Where four lines enter the hollow hub of a robot's arm, they pass a round hole, 40 mm across, in a cast wall about 17 mm thick. The hole's edge is rough, and the arm's motion would chafe them there. I need a piece that holds the lines in the hole and keeps them apart.

The lines are cables of 10, 8 and 8 mm and an air hose of 12 mm. They arrive with their plugs already fitted, and the plugs are too big for any snug hole. They may lie in any order, as long as they stay close together. Slack on both sides takes up the arm's swing, so the piece sees only light pull and some vibration, with a trace of oil and dust. It should go in by hand and stay put without screws. One per arm, 120 a year.

A rubber disc pressed into the hole needs no fastening. It is 41.5 mm across for the 40 mm hole, and that squeeze holds it. At 12 mm thick it lies within the wall. NBR stands oil, and at 120 a year water-jet cutting it from sheet needs no tool; a laser would char rubber this thick.

Each line gets a hole 0.4 mm smaller than itself, so it is gripped but not pinched. As the plugs are already on, a slit runs from every hole to the rim, and the line is pushed in sideways. Once the disc sits in the wall, the slits are pressed shut.

The hose and the 10 mm cable lie opposite each other, with an 8 mm cable on either side between them. That keeps at least 4 mm of rubber between holes and 6 mm to the rim.

The model, in CadQuery:

```python
"""Hub grommet."""

import math
import cadquery as cq

GROMMET_T, GROMMET_SQUEEZE = 12, 1.5
HUB_PORT = (150, 17, 40)
BUNDLE, HUB_SPREAD = [(6.5, 0, 10), (1.3, 8, 8), (-5.5, 0, 12), (1.3, -8, 8)], 1.35


def grommet(outline, cables):
    """Rubber sheet that grips cables (x, y, diameter, angle); each is pushed in through a slit at that angle."""
    part = outline.extrude(GROMMET_T)
    for x, y, d, angle in cables:
        hole = cq.Workplane("XY").circle(d / 2 - 0.2).extrude(GROMMET_T)
        slit = cq.Workplane("XY").box(60, 0.5, GROMMET_T, centered=(False, True, False))
        part = part.cut(hole.union(slit).rotate((0, 0, 0), (0, 0, 1), angle).translate((x, y, 0)))
    return part


disc = cq.Workplane("XY").circle((HUB_PORT[2] + GROMMET_SQUEEZE) / 2)

result = grommet(disc, [(HUB_SPREAD * x, HUB_SPREAD * y, d, math.degrees(math.atan2(y, x))) for x, y, d in BUNDLE])
```
